A stage lamp's barn door has a square frame of hinge rod that must turn about the beam. The collar carries this frame and is its bearing. Datum: the beam axis, and the plane of the glides on which the collar rests.

- Glides: four on a 192 mm circle, with 5.4 mm sleeves 2 mm high. The collar runs inside the sleeves with 0.3 mm of radial play.
- Hold-down springs: they press with 28 N in all on a flat rim, whose top lies 1 mm above the datum. Their arms come in to 89.1 mm from the axis.
- Frame: 5 mm steel rod, its four sides centred 90 mm from the axis and 19.5 mm above the datum. It is joined for good at the mid-sides, with 20 mm of joint at each, reached from behind.
- The 169 mm beam must pass.
- Load: 2 N m of tipping from a push on a flap.
- Outdoors. 2,000 a year.

A channel open outward does both jobs: a foot to turn on, a lip to carry the rod, and a wall between them that leaves the beam free. At 2,000 a year I spin it from 1 mm DC01 steel on a split mandrel, which needs no press tool and leaves no seam. The lathe trims foot and lip.

The foot is 186 mm across: 96 - 2.7 - 0.3 = 93 mm radius inside the sleeves. The bore is 174 mm for the 169 mm beam. The wall's outside, at 88 mm radius, stays 1.1 mm clear of the spring arms.

The height of 17 mm brings the lip up to the back of the rod. The lip is 182 mm across, so its rim passes 1 mm beyond the rod's centre line. The overlap there is 2 × √(91² - 90²) = 27 mm long, which leaves room for a 20 mm TIG bead between rim and rod. The collar is powder coated after welding.

The part in CadQuery (millimetres):

```python
"""Collar. A channel open outward: the foot turns on the glides, the lip carries the frame."""

import cadquery as cq

BORE_D, LIP_D = 174, 182
COLLAR_H = 17
COLLAR_T = 1
COLLAR_BEND_R = 1
CLIP_PCD = 192
SLEEVE_D = 5.4
SWIVEL_PLAY = 0.3
FOOT_D = CLIP_PCD - SLEEVE_D - 2 * SWIVEL_PLAY

bore, wall = BORE_D / 2, BORE_D / 2 + COLLAR_T
bend = COLLAR_BEND_R + COLLAR_T
collar = (
    cq.Workplane("XZ")
    .moveTo(bore + bend, 0)
    .lineTo(FOOT_D / 2, 0)
    .lineTo(FOOT_D / 2, COLLAR_T)
    .lineTo(wall + COLLAR_BEND_R, COLLAR_T)
    .tangentArcPoint((wall, bend), relative=False)
    .lineTo(wall, COLLAR_H - bend)
    .tangentArcPoint((wall + COLLAR_BEND_R, COLLAR_H - COLLAR_T), relative=False)
    .lineTo(LIP_D / 2, COLLAR_H - COLLAR_T)
    .lineTo(LIP_D / 2, COLLAR_H)
    .lineTo(bore + bend, COLLAR_H)
    .tangentArcPoint((bore, COLLAR_H - bend), relative=False)
    .lineTo(bore, bend)
    .tangentArcPoint((bore + bend, 0), relative=False)
    .close()
    .revolve(360, (0, 0, 0), (0, 1, 0))
)

result = collar
```
